At the tail of a welded aluminium hoverbike frame, this upright joins a lower cross tube to the upper rail, both 30 mm square, across a clear gap of 180 mm. When the upper rear motor gives full thrust its arm levers the rail upward, and the post sees about 750 N of tension; a thin plastic gusset also lies against its forward face, held by 4.2 mm tapping screws on the centreline, 30 and 150 mm above the post's lower end. The craft flies in dry halls, and four posts are needed a year.

Tension hardly loads this piece: 750 N on the 324 mm² of a 30 × 30 × 3 mm tube is 2.3 MPa. The section is chosen to lie flush with its neighbours, so that the welds run along full edges and the gusset lies flat. The 3 mm wall also gives the tapping screws about two threads.

It is 6061-T6 like the tubes it joins, sawn square at 180 mm to fill the gap. Two 3.3 mm pilots go through the forward wall only, 60 mm above and below the middle. Welding closes both ends of the tube, and the same pilots let the hot air out, so no separate vent is drilled.

CAD program (CadQuery, mm):

```python
"""Rear post, drawn lying down: the origin is at its middle, x points up the post and z forward."""

import cadquery as cq

TUBE, TUBE_R = 30, 1
WALL = 3
LEVEL = 240
POST_L = LEVEL - 2 * TUBE
PILOT = 3.3
POST_SCREWS = (-60, 60)

result = (
    cq.Workplane("XY")
    .box(POST_L, TUBE, TUBE)
    .edges("|X")
    .fillet(TUBE_R)
    .faces(">X")
    .workplane(centerOption="CenterOfBoundBox")
    .rect(TUBE - 2 * WALL, TUBE - 2 * WALL)
    .cutThruAll()
    .faces(">Z")
    .workplane(centerOption="CenterOfBoundBox")
    .pushPoints([(x, 0) for x in POST_SCREWS])
    .hole(PILOT, WALL)
)
```
